Needed at 600 a year, this loose strip takes the play out of a small dovetail slide. It lies between the rail's flank and the carriage's parallel flank, both at 60 degrees, 2.2 mm apart measured level, in a way 3.3 mm deep and 20 mm long or more. Two screws come in level through the carriage, 8 mm apart and 1.45 mm below the way's roof. Measured at that depth from the rail's flank, each screw's shoulder stands at 3.66 mm once set. A dog 1.2 mm across and 2.9 mm long reaches on from it, and should hold the strip endwise and stand 0.01 mm off it: at mid-stroke each screw, M2.5 x 0.45, is turned in until its dog touches, eased by 8 degrees and locked. Round the dog lies a spring 1.9 mm across, 3.3 mm free, 5 N/mm, which must press with 5 N. The rail is blackened steel, lightly greased, and slides 12 mm.

Two springs must press a strip evenly on a steel flank, and the screws must also keep it from creeping along. Brass runs quietly on greased steel and drills cleanly. The gib is sawn from bevelled strip and its holes are sunk with flat-ended cutters, as a twist drill would wander on the sloping back and leave a cone where spring and dog need a flat; 14 mm of length covers both screws with 3 mm beyond each.

It is 2 mm wide, which leaves 0.2 mm of the room for movement, and 3.1 mm high, so it is free by 0.1 mm above and below.

Each screw gets a stepped hole. The spring's seat, 2 mm across, lies 1.35 mm from the sliding face at the hole's axis, so the spring is 3.66 − 1.35 = 2.31 mm long and gives 0.99 × 5 = 5 N. The inner hole, 1.25 mm across, holds the dog sideways. Its floor lies at 0.75 mm, and the dog ends at 0.76 mm, which is the 0.01 mm asked for. The hole's depth can't be cut that closely; easing the screw gives it, 0.45 × 8/360 = 0.01 mm.

The model, in CadQuery:

```python
"""Long gib. x runs along it from its middle, y from its sliding face toward the screws, and z up from the screws' axes, which lie 1.45 below the way's roof."""

from math import radians, tan
import cadquery as cq

GAP = 0.2  # between faces that only pass each other
DOVETAIL_ANGLE = 60
FLANK = tan(radians(90 - DOVETAIL_ANGLE))
RAIL_H = 3.5
CHEEK = RAIL_H - GAP
GIB_W = 2
GIB_CLEAR = 0.1
GIB_SEAT_D, GIB_SEAT, DOG_HOLE_D, DOG_FLOOR = 2, 1.35, 1.25, 0.75
GIB_SCREW_Z = -1.45
LONG_GIB = (14, 8)  # length and span; span: between its screws


def gib_screws(gib, start=None):
    """Where a gib's two screws lie along it, from its middle or from an end that lies at start."""
    length, span = gib
    middle = 0 if start is None else start + length / 2
    return [middle + side * span / 2 for side in (-1, 1)]


def gib_section(low, screw_z, lean):
    """Bevelled strip (y, z), with z from the screws' axes; low and screw_z are measured from the way's roof."""
    z0, z1 = low + GIB_CLEAR - screw_z, -GIB_CLEAR - screw_z
    return [(y + z * lean, z) for y, z in ((0, z0), (GIB_W, z0), (GIB_W, z1), (0, z1))]


GIB_SECTION = gib_section(-CHEEK, GIB_SCREW_Z, FLANK)
gib = LONG_GIB
section = GIB_SECTION
length, span = gib
back = GIB_W + GIB_SEAT_D / 2
points = [(x, 0) for x in gib_screws(gib)]

piece = cq.Workplane("YZ").polyline(section).close().extrude(length / 2, both=True)

seats = (
    cq.Workplane("XZ", origin=(0, back, 0))
    .pushPoints(points)
    .circle(GIB_SEAT_D / 2)
    .extrude(back - GIB_SEAT)
)
dog_holes = (
    cq.Workplane("XZ", origin=(0, GIB_SEAT, 0))
    .pushPoints(points)
    .circle(DOG_HOLE_D / 2)
    .extrude(GIB_SEAT - DOG_FLOOR)
)

result = piece.cut(seats).cut(dog_holes)
```
